Here is the most heavily loaded intermediate gear of a mini servo: 0.115 N·m when the horn is blocked, a third of that for long periods. It runs greased on a fixed 1.5 mm steel pin, at no more than 230 rpm, in air that may be damp.

It rests on the hub of a gear below; take that as height 0. Both partners share one axis 7.0 mm away, and all teeth are module 0.5 with a 25° pressure angle. The driver has 8 teeth, from -0.25 to 2.1 mm. The driven wheel has 20 teeth, from 2.25 to 6.55 mm. Each mesh reduces 2.5:1.

The cover's pin seat is at 6.9 mm, and the cover's walls are 5.5 mm from the axis. From 5.6 mm up they close in to 2.95 mm, except toward the partners. Quantity: 200,000 a year.

Two equal reductions on equal centres give the same pair twice: 20 teeth on the wheel, 8 on the pinion.

The pinion decides the strength. At stall it pushes with 0.115 / 0.002 = 58 N before mesh loss, so its teeth run past the driven wheel's full 4.3 mm face. They are also thickened and have a long addendum, while the mating wheel's are thinner. The wheel sees less force and gets 1.9 mm, ending 0.3 mm under the driven wheel.

Unfilled polyamide, injection moulded, makes both in one piece with no joint to slip. When moist, it can still yield under a hard block; the lasting load is a third of that.

The gear is 6.75 mm tall, with 0.05 mm of play below and 0.1 above, the extra for swelling. Backlash is 0.08 mm and the bore 1.54 mm. A plain hub tops the pinion, so the teeth don't rub on the cover. Gate stubs hide in three wells in the underside.

The part in build123d (millimetres):

```python
"""Fourth gear. z = 0 is its underside, 0.05 above the brief's height 0; the heights in STAGES count from the base of the servo's case."""

import math
from collections import namedtuple
from build123d import *

LEAD_IN = 0.2
RUN_PLAY = 0.04
CENTRE_PIN_D = 1.5
Stage = namedtuple("Stage", "module pinion wheel pinion_tip wheel_tip clearance thick backlash z face")
STAGES = [
    Stage(0.2, 10, 23, 1.3, 0.7, 0.3, 0.4, 0.04, 19.7, 0.8),
    Stage(0.2, 10, 51, 1.3, 0.65, 0.4, 0.45, 0.06, 18.6, 0.8),
    Stage(0.35, 11, 29, 1.17, 0.65, 0.35, 0.2, 0.07, 19.7, 1),
    Stage(0.5, 8, 20, 1.13, 0.65, 0.3, 0.2, 0.08, 21, 1.9),
    Stage(0.5, 8, 20, 1.13, 0.65, 0.3, 0.2, 0.08, 23.2, 4.3),
]
PRESSURE_ANGLE = 25
PINION_OVERHANG, HUB_H = 0.15, 0.1  # a pinion stands this far past its wheel, and ends in a plain thrust hub
Gates = namedtuple("Gates", "radius d well_d")
GATES = Gates(3.4, 0.8, 1.4)
GATE_COUNT = 3
GATE_WELL_DEPTH = 0.25
ON_BASE = (Align.CENTER, Align.CENTER, Align.MIN)
HANGING = (Align.CENTER, Align.CENTER, Align.MAX)
Teeth = namedtuple("Teeth", "module count tip depth clearance thick backlash")


def pinion_of(stage):
    return Teeth(stage.module, stage.pinion, stage.module * (stage.pinion / 2 + stage.pinion_tip), stage.module * (stage.pinion_tip + stage.wheel_tip), stage.clearance, stage.thick, stage.backlash)


def wheel_of(stage):
    return pinion_of(stage)._replace(count=stage.wheel, tip=stage.module * (stage.wheel / 2 + stage.wheel_tip), thick=-stage.thick)


def polar(radius, degrees):
    return radius * math.cos(math.radians(degrees)), radius * math.sin(math.radians(degrees))


def wheel_top(k):
    return STAGES[k].z + STAGES[k].face


def gear_top(k):
    """Height of the hub on top of the pinion that drives stage k."""
    return wheel_top(k) + PINION_OVERHANG + HUB_H


def level(z):
    return Plane.XY.offset(z)


def gear_outline(z, teeth):
    """Involute teeth with round roots; one tooth points along +X."""
    alpha, pitch = math.radians(PRESSURE_ANGLE), 360 / teeth.count
    base, tip = teeth.module * teeth.count / 2 * math.cos(alpha), teeth.tip
    root, foot = tip - teeth.depth - teeth.clearance * teeth.module, max(base, tip - teeth.depth)
    involute = lambda angle: math.tan(angle) - angle
    thickness = (math.pi / 2 + teeth.thick - teeth.backlash / teeth.module / 2) / teeth.count
    radii = [foot + (tip - foot) * share for share in (0, 0.1, 0.3, 0.6, 1)]
    flank = [(r, math.degrees(thickness + involute(alpha) - involute(math.acos(base / r)))) for r in radii]
    with BuildSketch(level(z)) as gear:
        with BuildLine():
            for middle in (k * pitch for k in range(teeth.count)):
                rising, falling = ([polar(r, middle + side * half) for r, half in flank] for side in (-1, 1))
                Spline(*rising)
                Line(rising[-1], falling[-1])
                Spline(*falling[::-1])
                ThreePointArc(falling[0], polar(root, middle + pitch / 2), polar(foot, middle + pitch - flank[0][1]))
        make_face()
    return gear.sketch


def gate_wells(gates):
    """The wells in a wheel's flat face, at z = 0: the tool to cut them with."""
    with BuildPart() as wells:
        with PolarLocations(gates.radius, GATE_COUNT):
            Cone(gates.well_d / 2, gates.well_d / 2 - GATE_WELL_DEPTH / 2, GATE_WELL_DEPTH, align=ON_BASE)
    return wells.part


k = 3
shaft_d = CENTRE_PIN_D
height = gear_top(4) - STAGES[3].z
gates = GATES
hub_d = 0

driven, pinion = STAGES[k], pinion_of(STAGES[k + 1])
with BuildPart() as gear:
    extrude(gear_outline(0, wheel_of(driven)), amount=driven.face)
    extrude(gear_outline(driven.face, pinion), amount=height - HUB_H - driven.face)
    Cylinder(pinion.tip - pinion.depth - 1.1 * pinion.clearance * pinion.module, height, align=ON_BASE)
    if hub_d:
        Cylinder(hub_d / 2, HUB_H, align=HANGING)
    add(gate_wells(gates), mode=Mode.SUBTRACT)
    with Locations((0, 0, height)):
        Hole((shaft_d + RUN_PLAY) / 2)
    chamfer(gear.faces().sort_by(Axis.Z)[0].inner_wires().sort_by_distance((0, 0, 0))[0].edges(), LEAD_IN / 2)

result = gear.part
```
